A switch board behind the side wall of a desk robot's head needs a backing that goes in last, from the rear, and carries a 70 N thumb press on a button 3.5 mm above the board's mid-height. With y to the rear and z up from the board's mid-height, the board spans y = -10 to 8 mm and z = ±9.5 mm, may still sit a little too far inward, and has pins and solder on its back within z = ±7.5 mm, with leads near its front edge. Two posts, 19.6 mm apart, have facing grooves 2.1 mm wide that run from y = 8.4 to -11.1 mm and reach out to z = ±11.8 mm, with their inward walls 2 mm behind the back of the seated board; behind them a closed cover curves in from y = 13 mm at mid-height to 12.3 mm at z = ±11.5 mm. The yearly number is 150.

Pins and leads occupy the middle of the board, so only its upper and lower margins can be backed. That makes the keeper a flat fork, 23.1 x 23 mm, with a 15.8 mm gap. Each prong is 3.6 mm wide: its inner edge backs the board, and its outer 1.7 mm lies in the groove.

It is 1.8 mm thick, for 0.3 mm of play in the groove. I print it flat in PETG, so the thumb's load bends it along the layers.

The board may stand in the way as the keeper enters. Two noses, 2.5 mm long, therefore find the grooves first. Behind them each prong starts 0.8 mm thick and ramps up to 1.8 mm over 2.5 mm, which pushes the board toward the wall.

A 3.8 mm bar joins the prongs behind the board. Its R1.5 corners clear the curved cover, which keeps the fork from sliding out.

CAD program (build123d, mm):

```python
"""Switch keeper. A flat fork: its prongs bear on the switch board's margins, clear of the pins, and the cover shuts it in. x runs to the rear, y up."""

from build123d import *

HEAD_D = 31
ROOM = 0.3  # a side, between the switch board and the posts
SWITCH_HALF = 9.5
KEEPER_T, KEEPER_HALF, KEEPER_GAP = 1.8, 11.5, 15.8
KEEPER_FRONT, KEEPER_BAR, KEEPER_REAR = -10.8, 8.5, 12.3
KEEPER_NOSE, KEEPER_RAMP, KEEPER_TIP_T = 2.5, 2.5, 0.8
POST_LEAD = 0.6
POST_GAP = 2 * (SWITCH_HALF + ROOM)

with BuildPart() as keeper:
    with BuildSketch() as outline:
        with Locations((KEEPER_FRONT, 0)):
            Rectangle(KEEPER_REAR - KEEPER_FRONT, 2 * KEEPER_HALF, align=(Align.MIN, Align.CENTER))
        chamfer(outline.vertices().group_by(Axis.X)[0], POST_LEAD)
        fillet(outline.vertices().group_by(Axis.X)[-1], 1.5)
        with Locations((KEEPER_BAR, 0)):
            RectangleRounded(HEAD_D, KEEPER_GAP, 2.5, align=(Align.MAX, Align.CENTER), mode=Mode.SUBTRACT)
    extrude(amount=KEEPER_T)

    # Two noses find the grooves first; behind them a ramp on each prong lifts the board toward its seat
    ramp = KEEPER_FRONT + KEEPER_NOSE
    with BuildSketch(Plane.XZ):
        with BuildLine():
            Polyline((KEEPER_FRONT, 0), (ramp, 0), (ramp, KEEPER_TIP_T), (ramp + KEEPER_RAMP, KEEPER_T), (KEEPER_FRONT, KEEPER_T), close=True)
        make_face()
    extrude(amount=POST_GAP / 2, both=True, mode=Mode.SUBTRACT)

result = keeper.part
```
